Inside the control bay of a laboratory oven, a line takes air or inert gas from the hose port on the rear panel to the vent valve on the front.
- Yearly need: 2,000.
- Both ends enter compression fittings for 6 mm tube, which grip 14 mm each.
- Datum: the tube's stop in the valve's fitting, which opens to the rear. The stop in the port's fitting is 290.3 mm behind it and 30 mm to the left, at the same height, and that fitting opens to the front.
- The valve is in place first. The rear panel, with port and fitting, is then pushed on from behind.
- Valve and port may each stray sideways, by 1 mm together.
- Supply 0.2 bar over the room's pressure; the line may also be drawn down to vacuum when the valve is open and the port is closed.
- The bay is ventilated and stays cool.

The two fittings face each other but stand 30 mm out of line, so the tube needs one sidestep and nothing more. It is made from annealed 304 tube, 6 × 1 mm, cut to about 297 mm and bent twice by 27° in opposite directions. Both bends lie in one level plane.

The sidestep sits near the middle. That leaves more than 100 mm straight at each end, so the nuts can be slid well back, and both ends run true with their fittings. The rear panel's fitting can therefore be pushed straight on.

A slender tube also forgives errors in position. Between the grips 262 mm are free, so 1 mm sideways needs about 12 × 190,000 × 51 × 1 / 262³ = 6.5 N, which a hand gives easily while the nuts are tightened.

The bend radius of 20 mm is over three times the tube's diameter, and with a 1 mm wall the bore stays open. Neither 0.2 bar inside nor vacuum troubles such a wall.

The part in FreeCAD (millimetres):

```python
"""Gas tube.

x runs from the cabinet's left wall, y from its front to the rear, z up from the bench.
The tube's stop in the valve's fitting lies at (70, 65.7, 166).
"""

import math

import FreeCAD as App
import Part
from FreeCAD import Vector

DEPTH = 380
COLUMN_X = 70
FILM = 0.3
VENT_Z = 166
SMALL_TUBE = 6
TUBE_WALL = 1
TUBE_R = 20
FITTING_STOP = 10
VALVE_END = -56
PORT_X = 40
PORT_IN = 14


def tube(d, *corners):
    edges = []
    last = corners[0]
    for before, corner, after in zip(corners, corners[1:], corners[2:]):
        back = (before - corner).normalize()
        ahead = (after - corner).normalize()
        half = back.getAngle(ahead) / 2
        setback = TUBE_R / math.tan(half)
        bend_start = corner + back * setback
        bend_end = corner + ahead * setback
        bend_middle = corner + (back + ahead).normalize() * (TUBE_R / math.sin(half) - TUBE_R)
        edges.append(Part.LineSegment(last, bend_start).toShape())
        edges.append(Part.Arc(bend_start, bend_middle, bend_end).toShape())
        last = bend_end
    edges.append(Part.LineSegment(last, corners[-1]).toShape())
    centre = Part.Wire(edges)

    def sweep(radius):
        profile = Part.Wire(Part.makeCircle(radius, corners[0], corners[1] - corners[0]))
        return centre.makePipeShell([profile], True, False)

    return sweep(d / 2).cut(sweep(d / 2 - TUBE_WALL))


def port_run(z):
    """Corners of a tube from a valve to its port, with a sidestep, as the two stand out of line."""
    start = Vector(COLUMN_X, -FILM - VALVE_END + FITTING_STOP, z)
    end = Vector(PORT_X, DEPTH - PORT_IN - FITTING_STOP, z)
    return [
        start,
        Vector(start.x, DEPTH / 2, z),
        Vector(end.x, DEPTH / 2 + 2 * (COLUMN_X - PORT_X), z),
        end,
    ]


GAS_RUN = port_run(VENT_Z)

result = tube(SMALL_TUBE, *GAS_RUN)
Part.show(result)
```
